Needed: the leg between a drone's skid and the socket under its body. Positions run along the leg from the skid's axis.

- Lower socket: 20.3 mm bore, floor at 12 mm, mouth at 36 mm, bonded.
- Upper socket: 20.1 mm bore, mouth at 159 mm, shoulder at 200 mm; it closes round the leg and holds it by friction.
- The leg should rest on both the floor and the shoulder.
- In the worst landing, on one side at 2 g, each leg takes 95 N across and 87 N along its axis, acting at the skid's axis, and 1.1 N m that bends it the same way.
- Every gram shortens the flight. The leg is a crash spare, so it must be cheap.
- Outdoor use, 400 a year.

Floor and shoulder are 188 mm apart, so that is the length. The sockets ask for 20 mm outside, a stock tube size.

Bending is greatest at the upper socket's mouth: 95 N x 159 mm + 1.1 N m = 16.2 N m. A wall of 1 mm gives a section modulus of 270 mm³ and so 60 MPa. The 87 N along the leg adds about 1.5 MPa. In 6061-T6 that leaves a factor of about four against yield, for a leg that also meets stones and bad landings.

It weighs 30 g; the same tube in steel would be nearly three times as heavy.

Both joints hold on the plain outside, one by adhesive and one by friction, so there is no hole to weaken the tube. It is sawn square, deburred and anodised.

The part in build123d (millimetres):

```python
"""Strut. X runs up the leg from the tube's lower end, which lies 12 mm from the skid's axis."""

from build123d import *

DOWEL_HOLE = 3.1
TUBE_D, TUBE_WALL = 20, 1
STRUT_L = 188
BASE = (Align.CENTER, Align.CENTER, Align.MIN)
length = STRUT_L
holes = ()
diameter = TUBE_D
wall = TUBE_WALL

with BuildPart() as tube:
    with BuildSketch(Plane.YZ):
        Circle(diameter / 2)
        Circle(diameter / 2 - wall, mode=Mode.SUBTRACT)
    extrude(amount=length)
    for x, side in holes:
        with Locations(Plane((x, 0, 0), z_dir=side)):
            Cylinder(DOWEL_HOLE / 2, diameter, align=BASE, mode=Mode.SUBTRACT)

result = tube.part
```
